A greased gear and a dry motor with a brake stand back to back in a robot joint. A wall between them must keep the grease where it belongs and carry one end of the rotor. z is measured from the joint's output face.
- Gear: its fixed ring, 70 mm across, ends at z = 27.7. So does the flexspline, 51 mm across, whose rim flexes by some tenths and must run free. The wave generator ends there too.
- Motor: its flange, with a 52 mm bore, bears on the wall at z = 29.2. Windings begin at z = 30.6, outside 38 mm; the rotor begins at z = 33.6.
- Rotor bearing: sealed, 12 × 18 × 4, from z = 29.2 to 33.2, pushed forward by a 50 N spring.
- Twelve M3 screws pass on a 62 mm circle; all sits in a 70 mm bore.
- 3,200 a year.

Only 2.9 mm separate gear and windings, so the wall is thin where they face each other and grows a boss only in the middle, inside the windings. The sealed bearing in that boss completes the barrier.

The rim, clamped between gear and motor, is 1.5 mm thick and fits the 70 mm bore closely, which centres the bearing. On the gear's side a recess of 52.5 mm, 0.7 mm deep, leaves the flexspline 0.75 mm all round and keeps the wave generator off the wall. The web behind it is 1.5 mm thick and steps into the motor's bore with 0.2 mm of air. Where it joins the rim, a ring 0.45 mm wide is only 0.8 mm thick. The spring's 50 N bend it with at most 50 / 4π = 4 N mm per mm, or 6 × 4 / 0.8² = 38 MPa, which 6061-T6 bears easily.

The boss is 21 mm across, with an 18 mm seat; a shoulder with a 16.5 mm opening takes the spring's 50 N and clears the inner ring. It is turned from 6061 bar in two chuckings, then drilled.

The part in FreeCAD (millimetres):

```python
"""Large seal plate."""

import math
import FreeCAD as App
import Part
from FreeCAD import Vector

METRIC = {
    3: dict(clear=3.4),
}
DOWEL_FIT = 0.02
CLAMP = dict(lip=1.2)  # the clamp disc screws onto the hub
BEARING_D = 18
BEARING_WIDTH = 4
THROAT = 16.5
BOSS_D = 21
SEAL_PLATE = dict(rim=1.5, relief=0.7, web=2.2)  # between gear and motor; it carries the sealed front bearing


def drive(**size):
    """The sizes of one cartridge, and the stations along it that follow from them."""
    size["bearing_end"] = size["bearing_start"] + size["bearing"][2]
    size["hub_end"] = size["bearing_end"] + CLAMP["lip"]
    size["gear_end"] = size["hub_end"] + size["gear_length"]
    size["cup_start"] = size["front_bearing"] = size["gear_end"] + SEAL_PLATE["rim"]
    size["plate_end"] = size["front_bearing"] + BEARING_WIDTH
    return size


LARGE = drive(
    length=41, bearing=(40, 56, 8), bearing_start=4.5,
    gear_d=70, gear_length=14, flexspline_d=51,
    bolt=3, bolts=6, bolt_angle=0, bolt_circle=62,
    stator_d=52)


def broken(points):
    """A turned outline of (r, z) or (r, z, chamfer), with its chamfers put in."""
    out = []
    for k, point in enumerate(points):
        if len(point) == 2:
            out.append(point)
            continue
        for other in (points[k - 1], points[(k + 1) % len(points)]):
            share = point[2] / math.dist(point[:2], other[:2])
            out.append((point[0] + (other[0] - point[0]) * share, point[1] + (other[1] - point[1]) * share))
    return out


def spun(points):
    """The solid that an outline of (r, z) sweeps about z."""
    outline = [Vector(r, 0, z) for r, z in broken(points)]
    face = Part.Face(Part.makePolygon(outline + outline[:1]))
    return face.revolve(Vector(0, 0, 0), Vector(0, 0, 1), 360)


def on_circle(d, angles):
    return [(d / 2 * math.cos(math.radians(a)), d / 2 * math.sin(math.radians(a))) for a in angles]


def tie_bolts(size):
    return on_circle(size["bolt_circle"], [size["bolt_angle"] + 360 / size["bolts"] * k for k in range(size["bolts"])])


def gear_screws(size):
    return on_circle(size["bolt_circle"], [size["bolt_angle"] + 360 / size["bolts"] * (k + 0.5) for k in range(size["bolts"])])


def flexspline_room(size):
    """The radius that clears the flexspline as it flexes."""
    return size["flexspline_d"] / 2 + 0.75


def plate_outside(size):
    r, step, boss, web = (size["gear_d"] - DOWEL_FIT) / 2, size["stator_d"] / 2 - 0.2, BOSS_D / 2, size["gear_end"] + SEAL_PLATE["web"]
    return [(r, size["gear_end"], 0.3), (r, size["cup_start"]), (step, size["cup_start"]), (step, web), (boss, web), (boss, size["plate_end"])]


def plate_inside(size):
    seat, bore, floor = BEARING_D / 2, THROAT / 2, size["gear_end"] + SEAL_PLATE["relief"]
    room = flexspline_room(size)
    return [(seat, size["plate_end"], 0.3), (seat, size["front_bearing"]), (bore, size["front_bearing"]), (bore, floor), (room, floor), (room, size["gear_end"])]


def make_seal_plate(size):
    """With the sealed bearing in its boss, it keeps the gear's grease from motor and brake. It leaves the flexspline's rim free."""
    plate = spun(plate_outside(size) + plate_inside(size))
    holes = [Part.makeCylinder(METRIC[size["bolt"]]["clear"] / 2, size["length"], Vector(x, y, 0))
             for x, y in tie_bolts(size) + gear_screws(size)]
    return plate.cut(holes)


result = make_seal_plate(LARGE)
Part.show(result)
```
